A steel pinion raises and lowers a microscope's stage through this toothed bar, which is fixed to the back of the stage's slide. Heights are in mm from the pinion's axis, with the stage at its lowest.
- Pinion: module 0.5, 18 teeth, 20°, 10 wide; its axis lies 17.0 behind the slide's back.
- Slide: flat back; two countersunk M3 screws come through it at −19 and −7 and reach 5 beyond it.
- Travel: 20.75 upward, with full tooth contact throughout.
- The bar passes openings 14.5 wide. At the bottom of the travel its lower end must land on a fixed edge at −25, flat over 10.
- Forcing the coarse knob with 0.5 N m puts 111 N on the teeth.
- The stage's weight always presses the same tooth flanks together.
- One per microscope, 2,000 a year.

The pinion sits 17 mm behind the slide, so the rack is a deep bar: 13 mm from its seat to its tooth tips. It is 10 mm wide, as wide as the pinion's teeth and as the flat edge on which it lands.

Its length follows from the travel. At the bottom it reaches 6 mm above the pinion's axis, at the top 4.25 mm below it. With 20.75 mm between, that makes 31 mm, and the mesh never comes near an end.

If one tooth takes all 111 N at its tip, its 1.24 mm root sees 6 × 111 × 1.2 / (10 × 1.24²) = 52 MPa. Brass stands that and runs well against a steel pinion.

The pitch line is set 0.08 mm away from the pinion's. The mesh cannot bind, and the play is not felt, since weight keeps the teeth on one flank.

The blank is sawn from C360 bar and the teeth are milled across it with a rack cutter, whose rings of teeth have no lead, unlike a hob's. Two blind M3 threads, 6 mm deep, end well short of the teeth.

CAD program (CadQuery, mm):

```python
"""Focus rack, in the microscope's coordinates: z is up and the pinion's axis lies at x = -98, z = 122.5.
The stage is drawn 0.5 above its lowest, so the brief's heights are z - 123."""

import math
import cadquery as cq

MESH_PLAY = 0.08
PITCH = {2: 0.4, 2.5: 0.45, 3: 0.5, 4: 0.7, 5: 0.8}


def tan(degrees):
    return math.tan(math.radians(degrees))


KNOB_X = -98
KNOB_Z = 122.5
MODULE, FOCUS_TEETH = 0.5, 18
SLIDE_BACK = -81
RACK_Z = (98, 129)
RACK_HOLES = [(SLIDE_BACK, 0, z) for z in (104, 116)]


def tapped(point, m, depth):
    d = m - PITCH[m]
    drill_depth = depth + 3 * PITCH[m]
    return (
        cq.Workplane("XZ", origin=point)
        .polyline([
            (0, 0),
            (0, m / 2),
            (-depth, m / 2),
            (-depth, d / 2),
            (-drill_depth, d / 2),
            (-drill_depth - 0.3 * d, 0),
        ])
        .close()
        .revolve(360, (0, 0), (1, 0))
    )


def racked(blank, place, span):
    """Rack teeth along the place's x, pointing along its y; a tooth stands at its origin, on the pitch line."""
    step, gap = math.pi * MODULE, MODULE * math.pi / 4
    half = [(gap - 1.25 * MODULE * tan(20), -1.25 * MODULE), (gap + 1.2 * MODULE * tan(20), 1.2 * MODULE)]
    outline = [*half, *[(-u, v) for u, v in half[::-1]], half[0]]
    centres = [((k + 0.5) * step, 0) for k in range(math.floor(span[0] / step), math.ceil(span[1] / step))]
    gaps = cq.Sketch().push(centres).polygon(outline)
    return blank.cut(cq.Workplane(place).placeSketch(gaps).extrude(10, both=True))


FOCUS_MESH = cq.Plane(
    origin=(KNOB_X + MODULE * FOCUS_TEETH / 2 + MESH_PLAY, 0, KNOB_Z),
    xDir=(0, 0, 1),
    normal=(0, -1, 0),
)

front = FOCUS_MESH.origin.x - MODULE - MESH_PLAY
blank = cq.Workplane("XY", origin=(front, -5, RACK_Z[0])).box(
    SLIDE_BACK - front, 10, RACK_Z[1] - RACK_Z[0], centered=False
)
for point in RACK_HOLES:
    blank = blank.cut(tapped(point, 3, 6))

result = racked(blank, FOCUS_MESH, [z - KNOB_Z for z in RACK_Z])
```
